Body cover for a demolition robot's right flank, 150 a year. Datum: track underside, midway between tracks; x forward, y left, z up, mm.
- Foot: steel band, outer face y -381 at z 354, leaning 3° inward; M6 at x -490, -115, 260, z 437.
- Crest: M6 lugs at x -415 and -245, y -240. All M6 washers have 9 mm collars.
- Neighbours: rear panel x -526, nose cover x 346, grille edge y -220.
- Tower: disc, radius 295 round x 140, y 0, underside z 510, turning.
- The arm sweeps above z 815 at x -500, 795 at -400, 725 at -300, 660 at -200.
- Inside: cabinet, with its door screws, to y -365, z 570; its switch grip reaches z 660 at x -425, y -322, under a 235 x 62 flap hinged on the panel at y -335, z 696.

Sun, mud, knocks.

The cover must be high over the switch grip, low under the arm, and hollow beside the tower. One flowing skin does all three, and thermoforming makes it on a single-sided tool, which suits 150 a year. ASA stands the sun; the wall is 3.4 mm.

From the band the skin rises with the same 3° lean, turns over a shoulder, and crests at about z 800 at the rear, falling forward under the arm's sweep. Beside the tower it drops into a well whose floor passes about 8 mm below the disc. The inner edge stops at y -222, 2 mm from the grille.

A cut-out in the shoulder, open toward the rear panel, takes the flap. Three screws hold the foot and two the crest. Over the 750 mm between the outer foot screws, ASA grows about 2 mm for 30 K, so the holes are 11 mm round 9 mm collars. The lower edge, at z 422, is cut away at its front corner.

CAD program (FreeCAD, mm):

```python
"""Right cover."""

import math
import FreeCAD as App
import Part
from FreeCAD import Vector

X, Y, Z = Vector(1, 0, 0), Vector(0, 1, 0), Vector(0, 0, 1)
TRAY_TOP = 360
TRAY_T = 6
SKIRT_Y = 381
SKIRT_LEAN = 3
COVER_LOW = 422
COVER_IN = 222
COVER_REAR = -524
COVER_SEAM = 345
COVER_WALL = 3.4
COVER_BOLTS = [(x, 437) for x in (-490, -115, 260)]
CREST_BOLTS = [(x, 240) for x in (-415, -245)]
COVER_NOTCH = (275, COVER_LOW), (COVER_SEAM, 458)
COVER_HOLE = 11
COVER_ROWS = [(-600, 688, 288, 712, 268, 790, 190), (-500, 671, 288, 698, 268, 803, 190), (-400, 654, 288, 683, 266, 780, 190), (-300, 636, 290, 665, 266, 710, 195),
              (-200, 608, 310, 630, 284, 646, 222), (-100, 580, 332, 597, 308, 608, 268), (0, 555, 348, 566, 331, 572, 306), (100, 531, 355, 539, 341, 542, 325),
              (200, 510, 355, 518, 341, 521, 324), (300, 495, 348, 506, 330, 508, 302), (400, 488, 335, 501, 310, 502, 270)]
WELL_FLOOR = 499
FLAP_AXIS = (335, 696)
FLAP_ROLL = 22
FLAP_PITCH = 8.5
FLAP_SIZE = (235, 62)
FLAP_T = 4
KNUCKLE_R = 5
PANEL_X, PANEL_T = -526, 5
HOOP_TOP = 854


def prism(points, way):
    """A solid from a flat outline, extruded along way."""
    return Part.Face(Part.makePolygon(points + points[:1])).extrude(way)


def skirt_y(z):
    """The outer face of a side band, on which the covers lie."""
    return SKIRT_Y - (z - TRAY_TOP + TRAY_T) * math.tan(math.radians(SKIRT_LEAN))


def cover_sections():
    """Splines across the inside of the left cover: skirt, shoulder, crest and the well in which the tower turns."""
    curves = []
    for x, shoulder, knee_y, knee_z, crest_y, crest_z, inner_y in COVER_ROWS:
        corners = [Vector(x, *p) for p in ((skirt_y(COVER_LOW - 40), COVER_LOW - 40), (skirt_y(shoulder), shoulder), (knee_y, knee_z), (crest_y, crest_z), (inner_y, crest_z), (inner_y - 18, WELL_FLOOR), (120, WELL_FLOOR))]
        poles = [corners[0]]
        for a, b in zip(corners, corners[1:]):
            step = (b - a) * min(1 / 3, 30 / (b - a).Length)
            poles += [a + step, b - step, b]
        spans = len(poles) - 3
        curve = Part.BSplineCurve()
        curve.buildFromPolesMultsKnots(poles, [4] + [1] * (spans - 1) + [4], [float(k) for k in range(spans + 1)], False, 3)
        curves.append(curve.toShape())
    return curves


def cover_skin():
    return Part.makeLoft([Part.Wire([curve]) for curve in cover_sections()], False, False, False, 8).Faces[0]


def on_crest(skin, x, y):
    """The point under the crest of the left cover, and the direction out through the cover."""
    plumb = Part.makeLine(Vector(x, y, HOOP_TOP), Vector(x, y, COVER_LOW))
    point = max((v.Point for v in skin.section(plumb).Vertexes), key=lambda p: p.z)
    normal = skin.normalAt(*skin.Surface.parameter(point))
    return point, Vector(normal.x / normal.z, 0, 1).normalize()


def flap_hinge():
    """The place of the left flap's hinge behind the rear panel; its axis is y."""
    return App.Placement(Vector(PANEL_X - PANEL_T - KNUCKLE_R, *FLAP_AXIS), App.Rotation(X, -FLAP_ROLL))


FLAP_SKEW = FLAP_SIZE[0] * math.sin(math.radians(FLAP_PITCH)) * math.tan(math.radians(FLAP_ROLL))  # keeps its long edges in line with the machine
FLAP_FACE = App.Placement(Vector(), App.Rotation(Y, FLAP_PITCH)) * App.Placement(Vector(0, 0, -KNUCKLE_R), App.Rotation())  # the top of the shut flap, seen from its hinge


def flap_notch():
    """The cover's cut-out for a flap: the ends (x, z) of its outer edge, and the y of its inner edge."""
    corner = lambda x, y: (flap_hinge() * FLAP_FACE).multVec(Vector(x, y, -FLAP_T))
    long, half = FLAP_SIZE[0] + 2.5, FLAP_SIZE[1] / 2 + 2
    return [(p.x, p.z - 1) for p in (corner(0, half), corner(long, half + FLAP_SKEW))], corner(0, -half).y


def make_left_cover():
    skin = cover_skin()
    u0, u1, v0, v1 = skin.ParameterRange
    up = skin.normalAt((u0 + u1) / 2, (v0 + v1) / 2).z > 0
    cover = skin.makeOffsetShape(COVER_WALL if up else -COVER_WALL, 1e-5, fill=True)
    cover = cover.common(Part.makeBox(COVER_SEAM - 1 - COVER_REAR, 400 - COVER_IN, 900 - COVER_LOW, Vector(COVER_REAR, COVER_IN, COVER_LOW)))

    cover = cover.cut(prism([Vector(x, 400, z) for x, z in (*COVER_NOTCH, (COVER_SEAM, COVER_LOW))], Y * -40))

    (rear, front), inner = flap_notch()
    notch = prism([Vector(x, inner, z) for x, z in (rear, front, (front[0], HOOP_TOP), (rear[0], HOOP_TOP))], Y * 100)
    corner = Vector(front[0], inner + 50, front[1])
    notch = notch.makeFillet(6, [e for e in notch.Edges if e.CenterOfMass.distanceToPoint(corner) < 0.01])
    cover = cover.cut(notch)

    for x, z in COVER_BOLTS:
        cover = cover.cut(Part.makeCylinder(COVER_HOLE / 2, 20, Vector(x, 390, z), Y * -1))
    for at in CREST_BOLTS:
        point, way = on_crest(skin, *at)
        cover = cover.cut(Part.makeCylinder(COVER_HOLE / 2, 4 * COVER_WALL, point - way * (2 * COVER_WALL), way))
    return cover


def make_right_cover():
    return make_left_cover().mirror(Vector(), Y)


result = make_right_cover()
Part.show(result)
```
